The power button needs a frame. It also has to anchor one end of a carrying strap, so it is more than trim. Quantity: 60,000 a year.

The datum is the case's flat top at the button's centre, z up. The case is 2 mm thick there. Its opening, and the strap's, is a rounded hexagon 27 x 40.3 mm with 4.5 mm round notches at (±14, ±6). The strap is 2 mm thick, and 37.8 mm wide here. It pulls with 77 N at a slant, which is 65 N along y and 41 N upward, and wants 0.2 mm of squeeze.

Inside sits a light ring, 23.3 x 36.6 mm outside, that reaches up to z 4.4. It has a flange at each end, 39.9 mm long over both, with its top at z -2.1, and it must not come out upward. A circuit board lies with its top at z -9, against two ribs of the case at x ±18, 24 mm long, with holes for 2 mm screws at (±14, ±6). Fingers and rain reach the outside. Keep the top below z 8.

The strap has to be clamped from above, and the only hidden place for screws is below. So the frame is a crown with four bosses that reach down through the notches to the board, where the screws enter from beneath.

The crown is 35.4 x 48.7 mm, and its top is at z 5 with a rounded edge. It is hollow underneath, so that a rim 2.2 mm wide does the pressing. The rim's foot is at z 1.8, which squeezes the 2 mm strap by 0.2 mm.

A sleeve of the opening's shape goes down through strap and case to z -2. Together with the bosses it takes the 65 N along y against the edge of the case, so that this part of the pull doesn't rest on the clamping alone. The 41 N upward lift the crown, and go through bosses and screws to the board, which bears on the case's ribs. The sleeve's foot also stops the light ring's flange. The bore clears the ring by about 0.2 mm.

ABS is tough enough and matches the case. Everything draws up or down, so the mould has no slides.

The part in build123d (millimetres):

```python
"""Bezel. The origin is on the button's axis, but 69.5 below the case's top: z 0 of the brief is z 69.5 here."""

import math
from build123d import *

WALL = 2
DRAFT = 1
RIB_DRAFT = 0.6
TOP = 69.5
CEILING = TOP - WALL


def both_ends(places):
    """The given points, and the same turned half round."""
    return [*places, *[(-x, -y) for x, y in places]]


CAP_HALF_W = 9.9
CAP_TIP = 18.2
CAP_SLOPE = 34
CAP_R = 8
BEZEL_IN = 1.9
SLEEVE_OUT = 3.4
BEZEL_OUT = 7.8
STRAP_T, STRAP_SQUEEZE = 2, 0.2
STRAP_TOP, BUTTON_TOP = TOP + STRAP_T, 74.5
BEZEL_SCREWS = [(x, y) for x in (-14, 14) for y in (-6, 6)]
BEZEL_BOSS_D = 4.2
SWITCH_BOARD_TOP = 60.5
BASE = (Align.CENTER, Align.CENTER, Align.MIN)
CUT = Mode.SUBTRACT


def taper(height, draft=DRAFT):
    return abs(height) * math.tan(math.radians(draft))


def drafted(outline, z0, z1, draft=DRAFT, mode=Mode.ADD):
    """Extrudes an outline from z0 up or down to z1, narrowing by the draft."""
    solids = [Solid.extrude(face, (0, 0, z1 - z0)) for face in outline.faces()]
    if draft:
        neutral = Plane.XY if z1 > z0 else Plane.YX
        solids = [solid.draft(solid.faces().filter_by(Plane.XY, reverse=True), neutral, draft) for solid in solids]
    add([solid.moved(Pos(0, 0, z0)) for solid in solids], mode=mode)


def posts(places, d, z0, z1, draft=RIB_DRAFT, mode=Mode.ADD):
    """Round bosses or holes from z0 to z1: d across at z1, wider toward z0 by the draft."""
    radii = (d / 2 + taper(z1 - z0, draft), d / 2)[::1 if z1 > z0 else -1]
    with Locations(*[(x, y, min(z0, z1)) for x, y in places]):
        if draft:
            Cone(*radii, abs(z1 - z0), align=BASE, mode=mode)
        else:
            Cylinder(d / 2, abs(z1 - z0), align=BASE, mode=mode)


def pilots(places, d, mouth, bottom):
    """Drafted blind holes for thread-forming screws, d across at half their depth, with a chamfered mouth."""
    spread = taper(bottom - mouth, RIB_DRAFT)
    posts(places, d - spread, mouth, bottom, mode=CUT)
    lead_in(places, d + spread - 0.02, mouth, 1 if bottom > mouth else -1, 0.3)


def lead_in(places, d, z, way=-1, size=0.4):
    """Chamfers the mouths of holes that run from z down (-1) or up (1)."""
    posts(places, d, z, z + way * size, 45, CUT)


def rounded(corners, radius, grow=0):
    with BuildSketch() as sketch:
        Polygon(*corners, align=None)
        fillet(sketch.vertices(), radius)
        if grow:
            offset(amount=grow)
    return sketch.sketch


def hexagon(grow=0, y=0):
    """The button's rounded hexagon, or one that runs parallel to it."""
    half, tip = CAP_HALF_W + grow, CAP_TIP + grow / math.cos(math.radians(CAP_SLOPE))
    side = tip - half * math.tan(math.radians(CAP_SLOPE))
    return rounded([(u, y + v) for u, v in both_ends([(half, side), (0, tip), (-half, side)])], CAP_R + grow)


foot, roof = STRAP_TOP - STRAP_SQUEEZE, BUTTON_TOP - 1.8
with BuildPart() as bezel:
    drafted(hexagon(BEZEL_OUT), foot, BUTTON_TOP, 0)
    fillet(bezel.edges().group_by(Axis.Z)[-1], 2.8)
    drafted(hexagon(BEZEL_OUT - 2.2), foot, roof, 0, CUT)
    drafted(hexagon(SLEEVE_OUT), roof, CEILING)
    posts(BEZEL_SCREWS, BEZEL_BOSS_D - 0.2, roof, SWITCH_BOARD_TOP)
    drafted(hexagon(BEZEL_IN + 0.15), SWITCH_BOARD_TOP, BUTTON_TOP + 1, RIB_DRAFT, CUT)
    pilots(BEZEL_SCREWS, 1.55, SWITCH_BOARD_TOP, roof - 1)

result = bezel.part
```
